- The face of a palm-sized toy insect. It closes the body and keeps the solar panel's front end down.
- Datum: middle of the body's flat neck face, level with the panel's underside. All in mm.
- Panel: ends 0.5 behind the datum; its rounded top is 2.03 high at 2.3 behind. Foam pushes it up.
- Neck: 8.6 wide, down to 8.6 below. Two lugs stand 1.5 forward, 2.3 to 3.75 either side, 0.3 to 2.8 below.
- Passage into the body, centred 5.7 below: 4.1 x 2.9 just inside the neck, 3.8 x 2.6 at its end 8.3 behind. Beyond lies a space 4.9 wide and 1.5 long, then 4.2 wide for 1.2 more.
- Two stick-on eyes with flat 5.5 backs.
- A 0.4 nylon strand leaves the face at two points 2.1 apart, 0.7 below; its loop inside is 4.2 wide and 5.6 deep.
- Must snap on by hand and survive a 25 N tug. 300,000 a year.

It has to snap on once and then hold, so I mould it in ABS with its own catch: a tongue split into two prongs, each 1.2 x 2.4 mm, with square barbs that face apart. Each barb locks 0.45 mm deep behind the passage. Going in, a prong bends that far over 8.45 mm, a strain of 1.1%. Under 25 N each prong sees 12.5 / 2.88 = 4 MPa of tension, and 20 MPa of bending because the barb is pulled off-centre. A pull test must confirm it.

The head is a shell, about 1 mm thick at the cheeks, hollow for the strand's loop and the neck's lugs, which take sideways pushes. The prongs run on inside as ribs to the chin. A tab 3.6 mm wide reaches back over the panel and bears on its top with its rear edge.

Both cheeks are cut flat for the whole eye back. The two 0.6 mm strand holes have funnels inside, where the ends are pushed in. One slide forms fork and barbs.

The part in FreeCAD (millimetres):

```python
"""Head. x runs forward from the panel's middle and z upward from its underside; the brief's datum is at x = NECK_X."""

import math
import FreeCAD as App
import Part
from FreeCAD import Vector

DRAFT = 1
PANEL_L, PANEL_W, BOARD_T = 30, 18, 1
RESIN_RIM, RESIN_T, RESIN_ROLL = 0.15, 1.3, 3.6  # thickness at the rim and on top, width of the rounded border
NECK_X = 15.5
HEAD = [
    (NECK_X, 5, 3.15, 0.4, -4.2, -8.6),
    (17, 4.75, 3.1, 0.45, -4, -8.35),
    (18.6, 4.3, 2.9, 0.4, -3.7, -7.65),
    (20.2, 3.6, 2.5, 0.2, -3.1, -6.4),
    (21.4, 2.8, 1.85, -0.2, -2.5, -4.9),
    (22.2, 1.8, 0.9, -0.65, -1.85, -3.35),
    (22.55, 0.9, -0.15, -0.9, -1.45, -2.2),
    (22.65, 0.25, -0.85, -1.05, -1.25, -1.45),
]
HEAD_ROOM = [
    (NECK_X - 0.5, 4, 1.95, 0.4, -4.2, -7.55),
    (17, 3.55, 1.9, 0.3, -3.9, -7.2),
    (18.6, 2.8, 1.7, 0.1, -3.4, -6.3),
    (20.2, 2.1, 1.2, -0.1, -2.5, -4.7),
    (21.2, 1.7, 0.5, -0.4, -1.7, -3),
]
CHIN_RIB_H = 0.9  # of the ribs in the chin, on their outer side
HEAD_LEAN, HEAD_FULL, HEAD_EDGE, CHEEK_EDGE = 9, 0.6, 0.3, 0.6
TAB_W, TAB_X, TAB_TIP_Z, TAB_TOP, TAB_RUN, TAB_EDGE = 3.6, 13.2, 3, 3.25, 3, 0.25
TONGUE_X, TONGUE_Z = 5.2, -5.6  # its tip, and the height of its middle
TONGUE_W, TONGUE_H, TONGUE_PLAY = 3.6, 2.4, 0.2  # at the catch; it grows by the draft toward the head
SLIT_W, SLIT_MOUTH_W = 1.2, 1.7
CATCH_X = 7.2
CATCH_PLAY = 0.15
BARB, BARB_LAND = 0.55, 0.3
LEAD_IN = 0.3
EYE_AT, EYE_YAW, EYE_DROOP = (18.9, 3.45, -1.5), 22, 9  # the cheek is flat under the whole of the back
EYE_D = 5.5
ANTENNA_HOLE_Y = 1.05
ANTENNA_Z = -0.7
ANTENNA_HOLE, ANTENNA_LEAD_IN = 0.6, 0.25


def tan(angle):
    return math.tan(math.radians(angle))


def resin_height(x):
    """Height of the panel's face on its middle line, near either end."""
    drop = RESIN_T - RESIN_RIM
    radius = (RESIN_ROLL**2 + drop**2) / (2 * drop)
    return BOARD_T + RESIN_T - radius + math.sqrt(radius**2 - (abs(x) - PANEL_L / 2 + RESIN_ROLL) ** 2)


def bezier(points):
    curve = Part.BezierCurve()
    curve.setPoles(points)
    return curve.toShape()


def section(x, half, top, upper, lower, bottom, lean, full):
    """Outline across the insect: a crown, two flanks that lean in toward the belly, and a keel."""
    waist, crown, keel = half - (upper - lower) * tan(lean), full * (top - upper), 0.55 * (lower - bottom)
    edges = []
    for side in (1, -1):
        back = [(0, top), (full * half, top), (half + crown * tan(lean), upper + crown), (half, upper)]
        belly = [(waist, lower), (waist - keel * tan(lean), lower - keel), (0.55 * waist, bottom), (0, bottom)]
        for points in (back, [back[-1], belly[0]], belly):
            edges.append(bezier([Vector(x, side * y, z) for y, z in points]))
    return Part.Face(Part.Wire(edges))


def skin(rows, lean, full=0.55):
    sections = [section(*row, lean, full).OuterWire for row in rows]
    return Part.makeLoft(sections, True, False, False, 8)


def across(outline, width):
    """A side outline (x, z), drawn out to both sides of the middle."""
    points = [Vector(x, -width / 2, z) for x, z in outline]
    return Part.Face(Part.makePolygon(points + points[:1])).extrude(Vector(0, width, 0))


def mirrored(shape):
    """The same on the other side of the middle."""
    return shape.mirror(Vector(0, 0, 0), Vector(0, 1, 0))


def tongue_growth(x):
    """How much each face of the tongue stands further out at x than at the catch."""
    return (x - CATCH_X) * tan(DRAFT)


def eye_seat(side):
    """Plane of a cheek: its middle and the direction outward."""
    out = Vector(math.sin(math.radians(EYE_YAW)), side * math.cos(math.radians(EYE_YAW)), -tan(EYE_DROOP))
    return Vector(EYE_AT[0], side * EYE_AT[1], EYE_AT[2]), out.normalize()


def head_room():
    """The head is a shell, in which each prong of the tongue runs on as a rib down to the chin; the rib is as wide as the barb."""
    half, chin = HEAD[0][1], HEAD[0][5]
    outlines = []
    for x in (HEAD_ROOM[0][0] - 1, HEAD[-1][0]):
        more = tongue_growth(x)
        inner, outer, top = SLIT_W / 2 - more + tongue_growth(NECK_X), TONGUE_W / 2 + BARB + more, TONGUE_Z + TONGUE_H / 2 + more
        corners = [(inner, top), (inner, chin), (half, chin), (half, top - CHIN_RIB_H), (outer, top - CHIN_RIB_H), (outer, top)]
        outlines.append(Part.makePolygon([Vector(x, y, z) for y, z in corners + corners[:1]]))
    rib = Part.makeLoft(outlines, True)
    return skin(HEAD_ROOM, HEAD_LEAN, HEAD_FULL).cut([rib, mirrored(rib)])


def tongue_edge(side):
    """The tongue's top (1) or underside (-1) seen from the side, from the tip to the head."""
    return [(x, TONGUE_Z + side * (TONGUE_H / 2 + tongue_growth(x) - less)) for x, less in ((TONGUE_X, LEAD_IN), (TONGUE_X + LEAD_IN, 0), (NECK_X, 0))]


def tongue():
    """Two prongs whose barbs face apart, so that play to either side can't free them."""
    half, hook = TONGUE_W / 2, CATCH_X - CATCH_PLAY
    flank = [(TONGUE_X, half - TONGUE_PLAY), (hook - BARB_LAND, half + BARB), (hook, half + BARB), (hook, half), (NECK_X, half + tongue_growth(NECK_X))]
    slit = [(NECK_X, SLIT_W / 2), (hook, SLIT_W / 2), (TONGUE_X, SLIT_MOUTH_W / 2)]
    points = [Vector(x, y, TONGUE_Z - TONGUE_H) for x, y in (flank + slit)[::-1]]
    prong = Part.Face(Part.makePolygon(points + points[:1])).extrude(Vector(0, 0, 2 * TONGUE_H))
    prong = prong.common(across(tongue_edge(-1) + tongue_edge(1)[::-1], PANEL_W))
    return prong.fuse(mirrored(prong))


def antenna_holes():
    """Through the face, each with a funnel on the inside, from where an end of the strand is pushed in."""
    inside = HEAD_ROOM[-1][0]
    forward = Vector(1, 0, 0)
    holes = []
    for side in (-1, 1):
        start = Vector(inside, side * ANTENNA_HOLE_Y, ANTENNA_Z)
        hole = Part.makeCylinder(ANTENNA_HOLE / 2, HEAD[-1][0] - inside, start, forward)
        funnel = Part.makeCone(ANTENNA_HOLE / 2 + ANTENNA_LEAD_IN, ANTENNA_HOLE / 2, 2 * ANTENNA_LEAD_IN, start, forward)
        holes.append(hole.fuse(funnel))
    return holes


def make_head():
    head = skin(HEAD, HEAD_LEAN, HEAD_FULL)
    # flat cheeks for the eyes, blended into brow and face
    seats = [eye_seat(-1), eye_seat(1)]
    head = head.cut([Part.makeCylinder(2 * EYE_D, 2, middle, out) for middle, out in seats])
    cheek_edges = []
    for middle, out in seats:
        cheek = [face for face in head.Faces if isinstance(face.Surface, Part.Plane) and abs((face.CenterOfMass - middle).dot(out)) < 1e-4 and face.Surface.Axis.cross(out).Length < 1e-4][0]
        cheek_edges += cheek.Edges
    head = head.makeFillet(CHEEK_EDGE, cheek_edges)
    neck = min(head.Faces, key=lambda face: face.CenterOfMass.x)
    head = head.makeFillet(HEAD_EDGE, neck.Edges)
    # tab over the panel
    under = resin_height(TAB_X)
    tab = across([(TAB_X, under), (NECK_X + TAB_RUN, under - 0.1), (NECK_X + TAB_RUN, TAB_TOP - 0.7), (NECK_X + HEAD_EDGE, TAB_TOP), (TAB_X, TAB_TIP_Z)], TAB_W)
    centers = [(edge, edge.CenterOfMass) for edge in tab.Edges]
    tab = tab.makeFillet(TAB_EDGE, [edge for edge, c in centers if c.x < NECK_X + TAB_RUN - 0.01 and c.z > TAB_TOP - 0.5 and abs(c.x - NECK_X - HEAD_EDGE) > 0.1])
    head = head.fuse(tab)
    head = head.cut(head_room())
    head = head.fuse(tongue())
    return head.cut(antenna_holes())


result = make_head()
Part.show(result)
```
